A stabiliser leg swings on a nearly upright 30 mm pin between two lugs whose inner faces are 84 mm apart, and this piece is the leg's bearing housing: it passes through a 60 mm square tube and a 10 mm plate above and below it, all cut to suit. It takes two bought composite bushes, 34 mm outside and 30 mm long. If someone drives against a planted foot the pin sees 50 kN across it, and the foot's upward push adds a tilting moment of 1.4 kN m. The legs stand in mud and rain, and 120 housings are needed a year.

The tilting moment wants the bushes far apart, so the boss fills the space between the lugs: 83 long, with 0.5 free at each end. The bushes lie flush with its ends, 53 apart between middles. Each then carries 25 kN from the side load and 1,400 / 53 = 26 kN from the moment. On 30 × 30 mm that is about 57 MPa, which a composite bush stands at slow swing.

It is a plain turned sleeve of S355, which welds well to tube and plates. The outside is 43.7, so it drops through 44 mm holes with 0.3 to spare and sets tube and plates in line for welding. A fillet on the plates has no room: the boss stands only 1.5 out of each, and the lug begins 0.5 further on. So the weld lies sunk: the plates' designer is asked to bevel their holes 5 × 45° on the outer faces, and the weld is laid in the bevel and dressed below the boss's ends. Each plate also has a slot for the leg's stop pin, which begins only 2.5 outside the bevel. Its designer is asked to have it milled after welding, or the heat spoils its edge and the pin jams. With 3 mm of sound throat round the boss, the 51 kN at one end puts about 125 MPa on it, about half of what a weld in S355 may carry. The bore is 34, finished after welding, and leaves nearly 5 mm of wall. The edges have 0.5 chamfers, which lead the bushes in.

The model, in FreeCAD:

```python
"""Pivot boss."""

import FreeCAD as App
import Part
from FreeCAD import Vector

WELD_PLAY = 0.3
END_PLAY = 0.5
LIFT_PIN = 30
LUG_IN = 42
PIVOT_BOSS = (44, 2 * (LUG_IN - END_PLAY))
PIVOT_BUSH = (LIFT_PIN, 34, 30)
outside = PIVOT_BOSS[0] - WELD_PLAY
inside = PIVOT_BUSH[1]
length = PIVOT_BOSS[1]
edge = 0.5

# Welded into 5 x 45 degree bevels in the plates' outer faces, and dressed below the boss's ends.
# The bore is finished, and the plates' stop slots are milled, after welding
ring = Part.makeCylinder(outside / 2, length)
ring = ring.cut(Part.makeCylinder(inside / 2, length + 2, Vector(0, 0, -1)))
ring = ring.makeChamfer(edge, [e for e in ring.Edges if isinstance(e.Curve, Part.Circle)])

result = ring
Part.show(result)
```
